Operators open this cap by hand each time a glue cartridge is empty, and somebody will forget to let the air out first. It must then blow off safely while it is still held.

Take the top of the holder tube as zero. The tube is 50 mm inside and has an M55 x 1.5 male thread over its top 16 mm. A 50 x 2 O-ring lies on its end face. The cartridge, up to 49.6 mm across, stands up to 18.7 mm out of the tube.

Air enters from the side through a push-in fitting with an M5 stud, 4 mm long. Pressure is up to 0.6 MPa and lifts the cap with 1.4 kN. Gloves may be sticky with silicone. Build rate: 300 a year.

Safety sets the inside. A shoulder 1.6 mm above the tube's end squeezes the 2 mm O-ring by 20%. Just below, in the thread's relief, eight 2 mm vent holes lead outside. One turn lifts the cap 1.5 mm, which frees the ring and lets the air out through the vents. The thread is 12.6 mm long, about eight turns, so most of it still holds at that moment.

The vents are sized for an air supply that is still on. Air then comes in through the fitting's 2.5 mm bore, 4.9 mm², and the 1.8 mm² of a single 1.5 mm vent couldn't keep up: much of the pressure would stay under the cap and throw it off when the thread ends. The eight vents are spread evenly round the cap, and their 25 mm² are five times the feed. Even if the feed tube throttled nothing, only some 0.05 MPa would stay under the cap, which lifts it with 0.12 kN in place of 1.4.

The vents open where the hand grips. A groove round the outside, 3 mm wide and 1 mm deep, joins them, so that air from a vent under a finger gets away sideways. Their tops are level with the tube's end, clear of the ring; at the bottom they nick the last 0.6 mm of the thread, which is deburred there.

The cap is turned from 6061 bar and anodised black. At 62 mm diameter and 36 mm height it fills a hand, and its side is knurled for sticky gloves.

The roof's underside is at +19, only 0.3 mm above the tallest cartridge. It is 3 mm thick; as a plate held at its edge it sees 0.75 × 0.6 × 25²/3² = 31 MPa.

The 6 mm side wall takes the M5 air port. A 13 mm spot face, 1 mm deep, gives the fitting a flat seat and leaves 5 mm for its 4 mm stud.

CAD program (build123d, mm):

```python
"""Holder cap. Heights count from the holder tube's lower end, so the tube's top is at z = 208.
The side is knurled from z = 196 to 228, which isn't modelled."""

from build123d import *

FRONT = (0, -1, 0)
ON = (Align.CENTER, Align.CENTER, Align.MIN)


def drill(points, way, d, depth):
    """Holes that run from the points along way."""
    with Locations(*[Plane(p, z_dir=way).location for p in points]):
        Cylinder(d / 2, depth, align=ON, mode=Mode.SUBTRACT)


TUBE_D = 55
TUBE_BORE = 50
CAP_D = 62
CAP_Z = (194, 230)
CAP_ROOF = 227
CAP_SHOULDER = 209.6
CAP_PORT_Z = 218
CAP_VENTS, CAP_VENT_D, CAP_VENT_Z = 8, 2, 207  # blow off in the first of the cap's eight turns, even with the air supply on
VENT_GROOVE = (3, 1)  # width, depth; keeps a gripping hand from closing the vents


def outline(plane, corners, voids=()):
    """A polygon less its voids; a third number at a corner is its radius."""
    with BuildSketch(plane) as sketch:
        for loop, mode in [(corners, Mode.ADD), *[(void, Mode.SUBTRACT) for void in voids]]:
            area = sum(a[0] * b[1] - a[1] * b[0] for a, b in zip(loop, [*loop[1:], loop[0]]))
            Polygon(*[c[:2] for c in (loop if area > 0 else loop[::-1])], align=None, mode=mode)
            for corner in loop:
                if len(corner) == 3:
                    fillet(sketch.vertices().sort_by_distance((*corner[:2], 0))[0], corner[2])
    return sketch.sketch


def disc(d, low, high, mode=Mode.ADD):
    with Locations((0, 0, low)):
        Cylinder(d / 2, high - low, align=ON, mode=mode)


def lathe(corners, mode=Mode.ADD):
    """Revolves (diameter, z) corners about z."""
    revolve(outline(Plane.XZ, [(c[0] / 2, *c[1:]) for c in corners]), Axis.Z, mode=mode)


low, top = CAP_Z
with BuildPart() as cap:
    lathe([(TUBE_D, low), (CAP_D - 1, low), (CAP_D, low + 0.5), (CAP_D, top - 1), (CAP_D - 2, top), (0, top),
           (0, CAP_ROOF), (TUBE_BORE, CAP_ROOF, 0.5), (TUBE_BORE, CAP_SHOULDER), (TUBE_D, CAP_SHOULDER)])
    disc(TUBE_D + 0.4, CAP_SHOULDER - 3, CAP_SHOULDER, Mode.SUBTRACT)  # thread relief and O-ring seat
    drill([(0, CAP_D / 2, CAP_PORT_Z)], FRONT, 13, 1)
    drill([(0, CAP_D / 2, CAP_PORT_Z)], FRONT, 5, 10)  # M5 air port
    wide, deep = VENT_GROOVE
    lathe([(CAP_D - 2 * deep, CAP_VENT_Z - wide / 2), (CAP_D + 1, CAP_VENT_Z - wide / 2),
           (CAP_D + 1, CAP_VENT_Z + wide / 2), (CAP_D - 2 * deep, CAP_VENT_Z + wide / 2)], Mode.SUBTRACT)
    with Locations((0, 0, CAP_VENT_Z)), PolarLocations(CAP_D / 2, CAP_VENTS):
        Cylinder(CAP_VENT_D / 2, 10, rotation=(0, 90, 0), mode=Mode.SUBTRACT)

result = cap.part
```
